A folding drone arm is hinged to the airframe by this part. Datum: hinge axis; x points out along the open arm (mm).

- Airframe pad at x −31, 62 wide and 59 high: four M5 on a 43 square. A cable plug needs a 24 hole on the arm's axis.
- Arm tongue: 29.8 high over its bushes, 28 wide, rounded to 13.5 round the axis. It turns on two 8 mm dowels, one from each end, held by this part. It swings up to 110° to one side and stops in line when open.
- Locking sleeve: bore 48.2, outside 56. Locked, its end stops at x 26 and needs 15 of seat; drawn back, it clears x 45.
- A rubber friction block sits behind the tongue: 13.1 thick, squeezed to 11.5.
- On some arms a stop is screwed on with M4, 20 to the folding side.
- Load: 132 N of lift, 658 out.
- Outdoors, in spray. 60,000 a year.

Lift bends this joint with 87 N m at the axis, reversing in gusts and landings, and 60,000 a year pay for dies. So it is forged in 6061-T6, a square flange with a round tapered barrel, and machined only where it mates.

The barrel is milled into a fork with a 30 mm gap, which gives the tongue 0.1 mm a side. The gap is open on the folding side and closed 14 mm from the axis on the other. That wall stops the arm in line and ties the two ears together. The dowel hole is reamed through both ears in one pass, 0.03 mm under size to grip.

The end is turned to 48.1 mm for 15 mm, 0.1 mm under the sleeve's bore, and the barrel behind it, 51 mm across there, forms the sleeve's shoulder.

At the flange the moment is 132 × 0.689 = 91 N m. Two screws on each side, 43 mm apart, take about 1.1 kN each. Spot faces let their heads in beside the barrel. At 10 mm each would leave a lip 0.2 mm thick round the flange's corner; they are 11 mm, which cuts it away. A barrel that met the flange in a sharp corner could fold the metal into a lap in the dies, so its foot has a 3 mm radius for the metal to flow round. At the middle of each side the barrel comes within 0.2 mm of the flange's edge, and there the radius runs out into the side.

The model, in CadQuery:

```python
"""Hinge root. The fork on the frame. The wall that closes its gap stops the open arm; its flange stops the folded one, where no stop is screwed on."""

import math
import cadquery as cq

DRAFT = 1.0
FLANGE, FLANGE_BACK, FLANGE_FRONT, FLANGE_BOLTS = 54, -31, -25, 43
BARREL_D, NOSE_D, SLEEVE_SEAT, ROOT_END = 53, 48.1, 26, 41
FOOT_R = 3  # where the barrel meets the flange, so that the forging has no lap
SPOT_FACE, SPOT_FACE_D = FLANGE_FRONT - 1, 11  # wide enough to leave no lip round the flange's corners
FORK_GAP, FORK_FLOOR, FORK_CORNER, CABLE_HOLE = 30, 14, 5.5, 24  # the hole passes the arm's XT90 plug
HINGE_PIN = 8
STOP_BOLT = 20


def slope(degrees):
    return math.tan(math.radians(degrees))


def root_forging():
    """Flange and tapered barrel, as they leave the dies. The radius at the barrel's foot runs out at the flange's sides."""
    foot = FLANGE_FRONT + FOOT_R
    sides = (
        cq.Workplane("YZ", origin=(FLANGE_BACK, 0, 0))
        .placeSketch(cq.Sketch().rect(FLANGE, FLANGE).vertices().fillet(5.5))
        .extrude(foot - FLANGE_BACK, taper=3)
        .faces(">X").wires().toPending()
        .extrude(ROOT_END + 1 - foot)
    )
    return (
        cq.Workplane("XY")
        .polyline([
            (FLANGE_BACK - 1, 0),
            (ROOT_END, 0),
            (ROOT_END, BARREL_D / 2 - (ROOT_END - FLANGE_FRONT) * slope(DRAFT)),
            (FLANGE_FRONT, BARREL_D / 2),
            (FLANGE_FRONT, FLANGE),
            (FLANGE_BACK - 1, FLANGE),
        ])
        .close()
        .revolve(360, (0, 0, 0), (1, 0, 0))
        .edges("%CIRCLE").edges(cq.selectors.RadiusNthSelector(1)).fillet(FOOT_R)
        .intersect(sides)  # squares the flange and clears the barrel
    )


nose = NOSE_D / 2
nose_turning = (
    cq.Workplane("XY")
    .polyline([
        (SLEEVE_SEAT, nose),
        (ROOT_END - 1, nose),
        (ROOT_END, nose - 1),
        (ROOT_END, BARREL_D / 2),
        (SLEEVE_SEAT, BARREL_D / 2),
    ])
    .close()
    .revolve(360, (0, 0, 0), (1, 0, 0))
)
fork_gap = (
    cq.Workplane("XY")
    .box(ROOT_END + 10 - FLANGE_FRONT, FLANGE, FORK_GAP, centered=(False, False, True))
    .edges("|Y").edges("<X").fillet(FORK_CORNER)
    .translate((FLANGE_FRONT, -FORK_FLOOR, 0))
)
spot_faces = (
    cq.Workplane("YZ", origin=(SPOT_FACE, 0, 0))
    .rarray(FLANGE_BOLTS, FLANGE_BOLTS, 2, 2)
    .circle(SPOT_FACE_D / 2)
    .extrude(ROOT_END - SPOT_FACE)
)
cable_hole = cq.Workplane("YZ", origin=(FLANGE_BACK, 0, 0)).circle(CABLE_HOLE / 2).extrude(-FLANGE_BACK)
flange_holes = (
    cq.Workplane("YZ", origin=(FLANGE_BACK, 0, 0))
    .rarray(FLANGE_BOLTS, FLANGE_BOLTS, 2, 2)
    .circle(5.5 / 2)
    .extrude(FLANGE_FRONT - FLANGE_BACK)
)
stop_hole = (
    cq.Workplane("YZ", origin=(FLANGE_BACK, STOP_BOLT, 0))
    .circle(4 / 2)
    .extrude(FLANGE_FRONT - FLANGE_BACK)
)
pin_hole = cq.Workplane("XY").circle((HINGE_PIN - 0.03) / 2).extrude(BARREL_D / 2, both=True)

result = (
    root_forging()
    .cut(nose_turning)
    .cut(fork_gap)
    .cut(cable_hole)
    .cut(spot_faces)
    .cut(flange_holes)
    .cut(stop_hole)
    .cut(pin_hole)
)
```
